- The part holds two level chassis plates apart in an indoor robot. Four stand at the corners of a 286 × 240 mm rectangle.
- Lower plate: 5 mm thick. Upper plate: 3 mm thick. The gap between their faces is 44 mm.
- Each plate has a 6.6 mm hole on the part's axis, and an M6 × 16 screw comes through it from outside.
- For repairs the lower screws are taken out, and these parts lift off with the upper plate.
- Load: up to 250 N along the axis when the loaded robot brakes.
- Indoors, with damp air from mopped floors.
- 8,000 a year.

A plain round spacer does this job, turned from 16 mm free-cutting bar and zinc plated. Its length, 44 mm, is the gap itself.

Strength decides nothing: 250 N on the ring left round an M6 thread (173 mm²) is 1.4 MPa. The diameter gives the plates a broad seat, 14.4 mm across inside the 0.8 mm chamfers, round a 6.6 mm hole.

Both ends are tapped M6, 15 mm deep. The screws reach 11 mm in through the lower plate and 13 mm through the upper one, so neither bottoms. The drilled holes are 18 mm deep plus their points, which leaves about 6 mm of solid steel between them. The ends are alike, so the part cannot be fitted upside down.

The part in build123d (millimetres):

```python
"""Pillar."""

import math
from build123d import *

CORE = {3: 2.5, 4: 3.3, 5: 4.2, 6: 5}  # tap drills
PLATE_Z = 123
PLATE_T = 5
PLATE_TOP = PLATE_Z + PLATE_T
SUPPORT_Z = 172
PILLAR_D, PILLAR_L, END_TAP, END_DRILL, END_CHAMFER = 16, SUPPORT_Z - PLATE_TOP, 15, 18, 0.8
UP = (Align.CENTER, Align.CENTER, Align.MIN)
FROM_BELOW = Rot(180, 0, 0)


def tan(angle):
    return math.tan(math.radians(angle))


def turned(*points):
    """A solid of revolution about z, from (radius, z) points."""
    with BuildPart() as solid:
        with BuildSketch(Plane.XZ):
            with BuildLine():
                Polyline(*points, close=True)
            make_face()
        revolve(axis=Axis.Z)
    return solid.part


def tapped(size, depth, drilled):
    """A blind tapped hole, down from z = 0."""
    core = CORE[size] / 2
    return turned((0, 0), (size / 2, 0), (size / 2, -depth), (core, -depth), (core, -drilled), (0, -drilled - core / tan(70)))


d = PILLAR_D
length = PILLAR_L

with BuildPart() as rod:
    Cylinder(d / 2, length, align=UP)
    chamfer(rod.edges().filter_by(GeomType.CIRCLE), END_CHAMFER)
    with Locations(FROM_BELOW, Pos(0, 0, length)):
        add(tapped(6, END_TAP, END_DRILL), mode=Mode.SUBTRACT)

result = rod.part
```
